Four of these join a push blade to its lifting linkage, in two pairs. Each pair grips one push arm below and one link above.

Datum: the lower pin's axis; y forward, z up.

- Pins are 16 mm in diameter, at (0, 0) and (0, 150).
- Arm and link are 15 mm thick, with round ends of 20 mm radius, and need 17 mm between the pair. The pins allow 34 mm over the pair's outer faces.
- The blade's back runs from its lower edge at (56, -22), leaning back 19°, through a curve of 295 mm radius that comes nearest at (24, 120), and forward again to (56, 262).
- A 40 × 20 mm tube lies along the blade's back, its middle at (29.5, 24), its long side parallel to the blade there.
- Worst load: 6 kN at the lower pin, when the full push lands on one end of the blade.
- Outdoors, in mud. 200 a year.

The load acts square to the pins, so a flat plate does the job: 8 mm S235, laser-cut and welded to the blade and its tube. Two plates with the 17 mm gap make 33 mm, which the pins allow.

Both pins sit in one plate. Their distance then doesn't depend on how two separate lugs were welded.

The eyes have a 20 mm radius round 16.2 mm holes. At 6 kN the pin presses with 6,000 / (16 × 8) = 47 MPa, and the metal beside the hole carries about 32 MPa.

The front edge follows the blade's back from 5 mm above its lower edge to well above the upper pin, which gives a long weld. A notch 40.6 mm wide fits over the tube with 0.6 mm of play, and 17.6 mm of plate remains between notch and pin hole.

The model shows the pin holes finished. The laser cuts them to 14 mm only, and the four ribs are drilled in line to 16.2 mm after welding, so that the pins pass freely.

The model, in FreeCAD:

```python
"""Blade rib. x forward, y up, z through the plate; the lower pin's axis is at (1000, 140)."""

import math
import FreeCAD as App
import Part
from FreeCAD import Vector

FIT_UP = 0.6  # play of cut pieces that are welded into each other
BLADE_T = 5
BLADE_Y = 1007
BLADE_Z = 260
BLADE_LEG = 150
BLADE_LEAN = 19
BLADE_R = 290
STRIP_W = 60
STRIP_OUT = 12
SPINE_W = 40
SPINE_H = 20
SPINE_R = 6
SPINE_RISE = 34
RIB_HEEL = 5
BLADE_RIB_TOP = (1033, 365)
ARM_PINS, LINK_PINS = ((740, 165), (1000, 140)), ((740, 290), (1000, 290))  # on the hull, on the blade
ARM_R = 20
PIVOT_D = 16
PIVOT_LUG_T = 8
PIN_PLAY = 0.2


def polar(radius, degrees):
    return Vector(radius * math.cos(math.radians(degrees)), radius * math.sin(math.radians(degrees)), 0)


def heading(way):
    return math.degrees(math.atan2(way.y, way.x))


def line(a, b):
    return Part.LineSegment(a, b).toShape()


def arc(a, b, c):
    return Part.Arc(a, b, c).toShape()


BLADE_MID = Vector(BLADE_Y, BLADE_Z, 0)
BLADE_END = BLADE_MID + polar(BLADE_LEG, BLADE_LEAN - 90)
STRIP_AT = BLADE_END + polar(BLADE_T, BLADE_LEAN) + polar(STRIP_W / 2 - STRIP_OUT, 90 + BLADE_LEAN)
SPINE_AT = STRIP_AT + polar(SPINE_RISE, 90 + BLADE_LEAN) - polar(BLADE_T + SPINE_H / 2, BLADE_LEAN)

eyes = [Vector(*ARM_PINS[1]), Vector(*LINK_PINS[1])]
radius = ARM_R
heel = BLADE_END + polar(RIB_HEEL, 90 + BLADE_LEAN)
top = Vector(*BLADE_RIB_TOP)
hole = PIVOT_D
thickness = PIVOT_LUG_T

# The tangents of the eyes run to the heel and to the top
low = heading(heel - eyes[0]) - math.degrees(math.acos(radius / (heel - eyes[0]).Length))
high = heading(top - eyes[1]) + math.degrees(math.acos(radius / (top - eyes[1]).Length))
touch = [eyes[0] + polar(radius, low), eyes[1] + polar(radius, high)]
back = [eye + Vector(-radius, 0, 0) for eye in eyes]

# The blade's back: two straight legs and the bend between them
lean = math.radians(BLADE_LEAN)
bend_r = BLADE_R + BLADE_T
bend = [BLADE_MID + polar(bend_r * math.tan(lean), way * (90 - BLADE_LEAN)) for way in (-1, 1)]
bend_mid = BLADE_MID + Vector(bend_r / math.cos(lean) - bend_r, 0, 0)
front = BLADE_MID + polar((top.y - BLADE_Z) / math.cos(lean), 90 - BLADE_LEAN)

outline = Part.Wire([
    line(touch[0], heel),
    line(heel, bend[0]),
    arc(bend[0], bend_mid, bend[1]),
    line(bend[1], front),
    line(front, top),
    line(top, touch[1]),
    arc(touch[1], eyes[1] + polar(radius, (high + 180) / 2), back[1]),
    line(back[1], back[0]),
    arc(back[0], eyes[0] + polar(radius, (low - 180) / 2), touch[0]),
])
rib = Part.Face(outline).extrude(Vector(0, 0, thickness))

for eye in eyes:
    rib = rib.cut(Part.makeCylinder((hole + PIN_PLAY) / 2, thickness, eye))

# The tube's seat
seat_w = SPINE_W + FIT_UP
seat = Part.makeBox(2 * SPINE_H, seat_w, thickness, Vector(-SPINE_H / 2, -seat_w / 2, 0))
seat = seat.makeFillet(SPINE_R - 1, [e for e in seat.Edges if e.BoundBox.ZLength > thickness / 2])
seat = seat.rotated(Vector(0, 0, 0), Vector(0, 0, 1), BLADE_LEAN).translated(SPINE_AT)
rib = rib.cut(seat)

result = rib
Part.show(result)
```
